This one closes the front of a spring drum that balances a robot's arm. Take the drum's axis and the plate's inner face as datum.

The plate sits on the end of a tube, 324 outside and 316 inside. Four M12 tie rods at x = ±150, y = ±88 pull it toward the far end. Three nested coil springs press on its inner face with up to 43 kN together. Their outside diameters are 308, 240 and 184, and the smallest is 150 inside.

A 40 mm rod slides through the middle, 211 mm a stroke. It runs in a bush, 44 outside and 14 long, with a 53 mm flange on the inner face. A 52 x 5 wiper keeps dust out at the outer face. Air must pass in and out as the piston moves. 1,000 a year.

The springs push the middle outward while the rods hold the corners, so bending sets the thickness. Half the load, 21.5 kN, acts about 78 mm from the centre line, and the rods hold at 150 mm: 1,550 N m. Across the 288 mm of steel beside the bore, a 20 mm plate sees about 80 MPa, which is easy for S355.

The outline is a 332 mm disc, 4 mm proud of the tube all round, with a round ear at each tie rod. It is laser-cut. The rod's seats are then bored in one set-up, so that bush and wiper share an axis: 44 for the bush, opening to 52 over the outer 5 mm. The bush is pressed in from the inner face, where a sharp edge would scrape it and foul the bend under its flange. A chamfer of 1.5 mm at 45 degrees starts the bush and clears that bend. It opens the bore to 47 mm, which leaves the 53 mm flange a ring 3 mm wide to sit on.

Four 8 mm vents on a 120 mm circle lie inside the smallest spring and outside the bush's flange, so nothing covers them.

CAD program (FreeCAD, mm):

```python
"""Front plate."""

import math
import FreeCAD as App
import Part
from FreeCAD import Vector

CLEARANCE = {12: 13.5}


def polar(radius, angle):
    return Vector(radius * math.cos(math.radians(angle)), radius * math.sin(math.radians(angle)), 0)


def circle_of(count, d, first=0):
    return [polar(d / 2, first + 360 * k / count) for k in range(count)]


def corners(w, h):
    return [Vector(x * w / 2, y * h / 2, 0) for x in (-1, 1) for y in (-1, 1)]


LEAD_IN = 0.6
DRUM_D = 324
END_T = 20
TIE_RODS = corners(300, 176)
ROD_BUSH_D = 44
WIPER = (40, 52, 5)
BUSH_CHAMFER = 1.5  # starts the bush, and clears the bend under its flange


def end_plate_outline():
    """The disc with a round ear about each tie rod."""
    radius, ear = (DRUM_D + 8) / 2, 34 / 2
    reach = TIE_RODS[0].Length
    # half the angle that an ear takes from the disc's rim
    half = math.degrees(math.acos((radius**2 + reach**2 - ear**2) / (2 * radius * reach)))
    angles = sorted(math.degrees(math.atan2(p.y, p.x)) for p in TIE_RODS)
    edges = []
    for here, following in zip(angles, angles[1:] + [angles[0] + 360]):
        start, end = polar(radius, here - half), polar(radius, here + half)
        edges.append(Part.Arc(start, polar(reach + ear, here), end).toShape())
        middle = polar(radius, (here + following) / 2)
        edges.append(Part.Arc(end, middle, polar(radius, following - half)).toShape())
    return Part.Face(Part.Wire(edges))


def through(at, d, thick):
    return [Part.makeCylinder(d / 2, thick + 2, p - Vector(0, 0, 1)) for p in at]


def front_plate_flat():
    plate = end_plate_outline().extrude(Vector(0, 0, END_T))
    holes = through(TIE_RODS, CLEARANCE[12], END_T) + through(circle_of(4, 120, 45), 8, END_T)
    floor = END_T - WIPER[2]
    bush_r, wiper_r = ROD_BUSH_D / 2, WIPER[1] / 2
    seats = [
        Part.makeCylinder(bush_r, END_T),
        Part.makeCylinder(wiper_r, WIPER[2], Vector(0, 0, floor)),
        Part.makeCone(wiper_r, wiper_r + LEAD_IN, LEAD_IN, Vector(0, 0, END_T - LEAD_IN)),
    ]
    countersink = Part.makeCone(bush_r + BUSH_CHAMFER, bush_r, BUSH_CHAMFER)  # 90 degrees, in the inner face
    for tool in holes + seats + [countersink]:
        plate = plate.cut(tool)
    return plate.removeSplitter()


result = front_plate_flat()
Part.show(result)
```
